Lower shell of a palm-sized folding drone. Datum: body centre at floor level; x right, y to the nose, z up.
1. Meets the middle shell at z 15.2: 75 mm long, 30.4 wide, waisted.
2. Carries four arm eyes (bore 5.68, outer radius 3.85, underside z 12.2) on vertical axes at x ±19.1, y 25 and −25.6. A heel on each eye, radius 4.9, meets a stop when the arm is open, 116° round from outward toward the nose (rear arms: toward the tail).
3. Lugs above the eyes: underside z 19.6, collars of 3.72 bore down to z 17.3. A 1.7 × 6 screw seats at z 21.35.
4. Two 0.6 mm leads pass inside each eye, z 14.8 to 17.3.
5. Teeth on the eyes, 0.55 high, must be held at both ends of swing. Release: 1 to 6 N, 18 mm out.
6. Battery enters from the tail: 22.8 wide, z 4.6 to 15.0, ending at y 15.2. Its underside has a pocket 7.2 wide, y 10.2 to 14, and at y −34.6 a thumb ridge 8.6 wide that hangs down to z 2.9. Pull: 30 N at most.
7. Screwdriver access at (±9.3, 30.2) and (±8, −31.6).
8. 300,000 a year.

Springs, hinges and battery guides all have to come out of one piece at this volume, so it is injection moulded in ABS, with a 1.0 mm floor and 1.05 mm sides.

Each lower jaw is 1.1 mm thick and carries a 3.6 mm post up to z 19.6. The screw draws the lug onto the post, not onto the arm. The post's foot widens to 5.56 mm as the eye's journal and stops at z 14.8, which leaves the leads their space.

A finger beside each jaw tapers from about 1.75 mm to 1.05 mm, which spreads the bending along it. Its foot runs into the jaw on a 0.8 mm radius. Release force depends on friction and needs testing.

The battery latch is a floor tongue, 12 × 13 mm and 1.4 mm thick. Its barb is 1 mm high with a 40° holding face, so a firm pull cams it down. Two ribs at y 15.2 stop the pack. Four 3.8 mm holes pass the screwdriver.

CAD program (build123d, mm):

```python
"""Belly."""

import functools
import math
from build123d import *

WALL = 1.0
SIDE_WALL = 1.05        # of the belly and the frame
DRAFT = 0.6             # degrees, on bosses, ribs and bores
PLAY = 0.1              # a side, between mouldings
BELLY_Z = 3.5
DECK_Z = 15.2           # seam between belly and frame
LUG_Z = 19.6            # underside of the lugs, widest line of the frame
FLOOR_Z = BELLY_Z + WALL
TAIL = [(0, -38.15, 65), (10.4, -36.7, 1.2), (14.9, -30.5, 1.4), (15.3, -7.6, 2)]
WAIST = [(12.75, -3.3, 0.6), (13.1, 7.8, 0.6)]
NOSE = [(15.2, 13.3, 6), (13.9, 27.5, 50), (12.6, 35.9, 3.3), (0, 38.0, 45)]
HULL = TAIL + WAIST + NOSE
KEEL = [(0, -37.4, 60), (10.2, -36.0, 2), (12.85, -31.2, 2), (12.75, -7.6, 8), (12.5, -3.3, 8), (12.45, 7.8, 20),
        (12.65, 13.3, 15), (12.5, 27.0, 40), (12.1, 34.0, 3), (0, 35.2, 50)]     # foot of the belly's sides, which guide the battery from mouth to nose
KEEL_CHAMFER = 0.9
HINGE_X = 19.1
FRONT_Y = 25.0
REAR_Y = -25.6
RECESS_Z = 21.35
JAW = [(-6.5, -2.85, 0), (1.15, -2.85, 2.6), (4.0, 0, 1.5), (3.1, 3.3, 1.5), (0.6, 5.15, 0.8), (-6.5, 3.8, 0)]     # lower jaw, about the hinge
JAW_Z = (11.0, 12.1)    # its underside and top
JAW_BACK = -4.8         # the belly's wall behind the eye
JAW_BEVEL = (0.4, 0.8)  # width and height of the bevel at that wall's foot
POST_D = 3.6            # the hinge screw's boss, over 2 d all the way
JOURNAL_R = 2.78        # the eye turns on the lug's collar and on the post's foot; the leads pass between the two
POST_FOOT_Z = 14.8
EYE_R = 3.85            # a closed ring under the lug
HEEL_R = 4.9
STOP_ANGLE = 116        # of the stop's face about the hinge, from outward
STOP = [(-6.2, 3.85), (-6.2, 2.6)]      # where the stop's rib runs into the body
FINGER_ANGLE = -57.5    # the detent finger lies under the lug's long edge, and its nose at this angle
FINGER_R = (3.6, 4.45, 5.35, 5.5)       # from the hinge: its inner face at the root and at the nose, and its outer face likewise
FINGER_SPAN = (-7.2, 0.8)               # along it from the nose: root and tip
FINGER_BLEND = 0.8      # radius between the finger's foot and the jaw
DETENT_R = 0.3          # tip of the finger's nose
NOSE_FLANK = 28         # of the nose's flanks, degrees from the radius
FRONT_ARM = 18.2
REAR_ARM = 19.0
FRONT = (FRONT_Y, FRONT_ARM, -93.5, 130, 71.0)
REAR = (REAR_Y, REAR_ARM, 85.0, 120, 69.5)
MOTOR_Z = 29.0          # top face of the can
HUB_Z = 30.4
HINGE_SCREW = (1.7, 6.0, 3.2, 1.4)
HINGE_PILOT = 1.35
TOWERS = [(9.3, 30.2, 19.6), (8.0, -31.6, 21.2)]        # x, y and seat of the shell screws' bosses
ACCESS_D = 3.8
PACK_HALF = 11.4
PACK_WALL = 1.05        # the case is closed all round
PACK_Y = (-36.6, 15.2)
BAY_HALF = PACK_HALF + 0.15
MOUTH_Y = -31.8
LATCH_W = 12.0
LATCH_Y = (1.5, 14.5)   # root and tip
LATCH_SLOT = 1.0
LATCH_PAD = (0.4, 4.5)  # thickens tongue and floor, and runs on so far behind the root
BARB_Y = PACK_Y[1] - PACK_WALL + 2 * PLAY   # foot of its holding ramp
BARB = (5.0, 3.6, 1.0)  # width, length and height
BARB_ANGLE = 40
THUMB_NOTCH = (10.0, -27.5)     # width and front end
BELLY_VENTS = (-14.8, 5.4, 4)   # middle, pitch, count
CHIN_VENTS = (24.5, 3.0, 4)
BOARD_Z = 18.5
BOARD_T = 0.8
BOARD_TOP = BOARD_Z + BOARD_T
MOTOR_SOCKET = (7.8, 14.6)      # middle of its pin row


def both(half):
    """A whole outline, anticlockwise, from its right half."""
    return list(half) + [(-x, y, r) for x, y, r in reversed(half) if x]


def sides(points):
    return [(s * p[0], *p[1:]) for p in points for s in (1, -1)]


def outline(corners, z, inset=0.0):
    """A closed wire of lines and arcs through rounded corners (sharp, if the radius is 0), moved in by inset. z is a level, or a function of x and y."""
    level = z if callable(z) else lambda x, y: z
    lift = lambda p: Vector(p.X, p.Y, level(p.X, p.Y))
    points, arcs = [Vector(c[0], c[1]) for c in corners], []
    for k, p in enumerate(points):
        a, b = (p - points[k - 1]).normalized(), (points[(k + 1) % len(points)] - p).normalized()
        turn = math.atan2(a.cross(b).Z, a.dot(b))
        inward = Vector(-(a + b).Y, (a + b).X).normalized()
        p = p + inward * (inset / math.cos(turn / 2))
        r = corners[k][2] and max(corners[k][2] - math.copysign(1, turn) * inset, 0.25)
        reach, sag = r * abs(math.tan(turn / 2)), math.copysign(r / math.cos(turn / 2) - r, turn)
        arcs.append([lift(q) for q in (p - a * reach, p + inward * sag, p + b * reach)])
    edges = []
    for arc, after in zip(arcs, arcs[1:] + arcs[:1]):
        edges += [Edge.make_three_point_arc(*arc)] if arc[0] != arc[2] else []
        edges.append(Edge.make_line(arc[2], after[0]))
    return Wire(edges)


def lofted(*wires):
    return Solid.make_loft(list(wires), ruled=True)


def stacked(corners, *levels):
    """A drafted body on one outline; each level is (z, inset)."""
    return lofted(*[outline(corners, z, inset) for z, inset in levels])


def pin(x, y, z0, z1, d, draft=DRAFT):
    """A round boss or core pin, d across at z0, that narrows toward z1."""
    h = abs(z1 - z0)
    plane = Plane((x, y, z0), x_dir=(1, 0, 0), z_dir=(0, 0, z1 - z0))
    return Solid.make_cone(d / 2, d / 2 - h * math.tan(math.radians(draft)), h, plane) if draft else Solid.make_cylinder(d / 2, h, plane)


def pilot(x, y, z0, z1, d):
    """The drafted hole of a thread-forming screw, with a lead-in at z0."""
    h = abs(z1 - z0)
    section = Face(Wire.make_polygon([(0, 0, 0), (d / 2 + 0.25, 0, 0), (d / 2 + 0.02, 0, 0.3), (d / 2 + 0.02 - 0.009 * (h - 0.3), 0, h), (0, 0, h)]))
    return Solid.revolve(section, 360, Axis.Z).moved(Location(Plane((x, y, z0), x_dir=(1, 0, 0), z_dir=(0, 0, z1 - z0))))


def rib(x0, x1, y0, y1, z0, z1, draft=DRAFT):
    """A rib or window of that size at z0, which narrows toward z1."""
    e = abs(z1 - z0) * math.tan(math.radians(draft))
    (x0, x1), (y0, y1) = sorted((x0, x1)), sorted((y0, y1))
    ring = lambda z, i: Wire.make_polygon([(x0 + i, y0 + i, z), (x1 - i, y0 + i, z), (x1 - i, y1 - i, z), (x0 + i, y1 - i, z)])
    return lofted(ring(z0, 0), ring(z1, e))


def polar(r, angle, z=0.0):
    return Vector(r * math.cos(math.radians(angle)), r * math.sin(math.radians(angle)), z)


def xy(r, angle):
    return tuple(polar(r, angle))[:2]


class Corner:
    """One of the four arms. hand is 1 where the arm opens anticlockwise and its propeller turns that way."""

    def __init__(self, name, side, row):
        self.name, self.side = name, side
        y, self.length, folded, self.swing, blade = row
        self.end = 1 if y > 0 else -1
        self.hand = side * self.end
        self.hinge = Vector(side * HINGE_X, y, 0)
        self.folded, blade = (folded, blade) if side > 0 else (180 - folded, 180 - blade)
        self.arm = Location(self.hinge, self.folded)
        self.pod = self.arm * Pos(self.length, 0, 0)
        self.rotor = self.pod.position
        self.propeller = Location(self.rotor + Vector(0, 0, HUB_Z), blade)
        self.motor = self.pod * Pos(0, 0, MOTOR_Z)
        self.socket = Location((side * MOTOR_SOCKET[0], self.end * MOTOR_SOCKET[1], BOARD_TOP), 90 - 90 * self.end)

    def placed(self, shape):
        """A feature drawn about the front right hinge, taken to this corner."""
        shape = shape.mirror(Plane.YZ) if self.side < 0 else shape
        return (shape.mirror(Plane.XZ) if self.end < 0 else shape).moved(Location(self.hinge))

    def on_arm(self, shape):
        """A feature drawn along an arm that opens anticlockwise, taken to this corner."""
        return (shape.mirror(Plane.XZ) if self.hand < 0 else shape).moved(self.arm)


CORNERS = [Corner("front right", 1, FRONT), Corner("front left", -1, FRONT), Corner("rear right", 1, REAR), Corner("rear left", -1, REAR)]


def stop_outline():
    """The rib that an open arm's heel meets; it runs from its face back into the body."""
    return [xy(EYE_R + PLAY, STOP_ANGLE), xy(HEEL_R + 0.2, STOP_ANGLE), *STOP]


@functools.cache
def hull(wall=0.0):
    """The belly's skin, or the room that lies wall inside it."""
    side = wall * SIDE_WALL / WALL
    return lofted(outline(both(KEEL), BELLY_Z + wall, KEEL_CHAMFER + wall / 2), outline(both(KEEL), BELLY_Z + KEEL_CHAMFER + wall / 2, side),
                  outline(both(HULL), DECK_Z, 0.08 + side))


@functools.cache
def finger():
    """The tapered detent spring of the front right hinge, with its nose; a rounded foot ties it to the belly's wall and blends into the jaw."""
    (root_r, neck_r, outer_r, back_r), (root, tip), edge = FINGER_R, FINGER_SPAN, JAW[0][1]
    apex, flank = EYE_R - DETENT_R * (1 / math.sin(math.radians(NOSE_FLANK)) - 1), math.tan(math.radians(NOSE_FLANK))
    at = lambda r, along, corner: (*tuple(polar(r, FINGER_ANGLE) + polar(along, FINGER_ANGLE + 90))[:2], corner)
    corners = [at(outer_r, root - 3.8, 0), at(outer_r, root / 2, 20), at(back_r, tip, 0.3), at(apex + tip / flank, tip, 0.3), at(apex, 0, DETENT_R), at(neck_r, (apex - neck_r) * flank, 0.3),
               at(root_r + 0.3, root / 2, 12), at(root_r, root, 1.0), (-4.6, edge, FINGER_BLEND), (-3.2, edge, 0), (-3.2, edge + 0.6, 0), (-6.4, edge + 0.6, 0)]
    return stacked(corners, (JAW_Z[0], 0.04), (DECK_Z, 0))


def jaw_room():
    """Over the lower jaw, where the eye turns; it leaves the lower part of the stop standing, and a bevel between jaw and wall."""
    face, (width, height) = stop_outline(), JAW_BEVEL
    corners = lambda back, flare: [(back, -3.05, 1.2), (back + 1.4, -3.05 - flare, 0), (1.25, -3.05, 0), (5, 0.7, 0), (5, 6, 0), (*xy(6.7, STOP_ANGLE), 0), (*face[0], 0), (back, 2.9, 0.8)]
    foot, wall = corners(JAW_BACK + width, 0.1), corners(JAW_BACK, 2.0)
    return lofted(outline(foot, JAW_Z[1], 0.035), outline(wall, JAW_Z[1] + height, 0.025), outline(wall, DECK_Z))


def post_core(c):
    return pin(c.hinge.X, c.hinge.Y, JAW_Z[0], POST_FOOT_Z - 1.1, POST_D - 0.3, 5)


def post():
    """The hinge screw's boss, on a foot that is the arm's lower journal."""
    r = POST_D / 2
    with BuildPart() as boss:
        add(turned((0, JAW_Z[1]), (JOURNAL_R, JAW_Z[1]), (JOURNAL_R - 0.01, POST_FOOT_Z - 0.3), (JOURNAL_R - 0.3, POST_FOOT_Z), (r + 0.3, POST_FOOT_Z), (r + 0.04, POST_FOOT_Z + 0.3),
                   (r, LUG_Z - 0.3), (r - 0.3, LUG_Z), (0, LUG_Z)))
        add(pilot(0, 0, LUG_Z, RECESS_Z - HINGE_SCREW[1] - 0.6, HINGE_PILOT), mode=Mode.SUBTRACT)
    return boss.part


def battery_mouth():
    """Opens the tail, and ends its slanting walls bluntly."""
    return rib(-BAY_HALF - 0.15, BAY_HALF + 0.15, -42, -30, DECK_Z, FLOOR_Z, 1) + rib(-16, 16, -42, MOUTH_Y, DECK_Z, FLOOR_Z, 1)


def turned(*profile):
    with BuildPart() as piece:
        with BuildSketch(Plane.XZ):
            Polygon(*profile, align=None)
        revolve(axis=Axis.Z)
    return piece.part


with BuildPart() as belly:
    add(hull())
    add([c.placed(part) for c in CORNERS for part in (stacked(JAW, (JAW_Z[0], 0.04), (DECK_Z, 0)), finger())])
    add(hull(WALL), mode=Mode.SUBTRACT)
    add(battery_mouth(), mode=Mode.SUBTRACT)
    # the rear jaws stand close to the wall, which is backed there; each post is cored from below
    add([c.placed(rib(JAW_BACK - WALL - 0.1, JAW_BACK - 0.1, -4, 4.4, JAW_Z[1] - 0.4, DECK_Z)) for c in CORNERS if c.end < 0])
    add([c.placed(jaw_room()) for c in CORNERS], mode=Mode.SUBTRACT)
    add([c.placed(post()) for c in CORNERS])
    add([post_core(c) for c in CORNERS], mode=Mode.SUBTRACT)
    # end stops of the battery, and the pad that stiffens the latch
    add([rib(s * (LATCH_W / 2 + LATCH_SLOT + 0.3), s * (PACK_HALF - 1), PACK_Y[1], PACK_Y[1] + 1.2, FLOOR_Z - 0.3, FLOOR_Z + 3) for s in (1, -1)])
    thick, behind = LATCH_PAD
    add(stacked(both([(PACK_HALF - 0.4, LATCH_Y[0] - behind, 1.5), (PACK_HALF - 0.4, LATCH_Y[0] + 2.5, 1.5), (LATCH_W / 2 + 0.7, LATCH_Y[0] + 2.5, 0.3), (LATCH_W / 2 + 0.7, LATCH_Y[1] + 0.7, 0.6)]),
                (BELLY_Z - thick, thick), (BELLY_Z, 0)))
    # the latch's barb: a long lead-in aft, the holding ramp forward
    with BuildSketch(Plane.YZ):
        top, start, crest = FLOOR_Z + BARB[2], BARB_Y - BARB[1], BARB_Y - BARB[2] / math.tan(math.radians(BARB_ANGLE))
        Polygon((BARB_Y, FLOOR_Z - 0.3), (BARB_Y, FLOOR_Z), (crest, top), (crest - 0.4, top), (start, FLOOR_Z), (start, FLOOR_Z - 0.3), align=None)
    extrude(amount=BARB[0] / 2, both=True)
    # slot round the tongue, thumb notch, vents, and the screwdriver's way to the shell screws
    with BuildSketch(Plane.XY.offset(BELLY_Z - 1)) as openings:
        length = LATCH_Y[1] - LATCH_Y[0]
        with Locations((0, LATCH_Y[0])):
            Rectangle(LATCH_W + 2 * LATCH_SLOT, length + LATCH_SLOT, align=(Align.CENTER, Align.MIN))
            Rectangle(LATCH_W, length, align=(Align.CENTER, Align.MIN), mode=Mode.SUBTRACT)
        fillet(openings.vertices(), 0.45)
        with Locations((0, THUMB_NOTCH[1])):
            RectangleRounded(THUMB_NOTCH[0], 16, 3, align=(Align.CENTER, Align.MAX))
        with Locations((0, BELLY_VENTS[0])), GridLocations(0, BELLY_VENTS[1], 1, BELLY_VENTS[2]):
            SlotOverall(18, 3.8)
        with Locations((0, CHIN_VENTS[0])), GridLocations(CHIN_VENTS[1], 0, CHIN_VENTS[2], 1):
            SlotOverall(10, 1.4, rotation=90)
        with Locations(*[(x, y) for x, y, _ in sides(TOWERS)]):
            Circle(ACCESS_D / 2)
    extrude(amount=3, mode=Mode.SUBTRACT)

result = belly.part
```
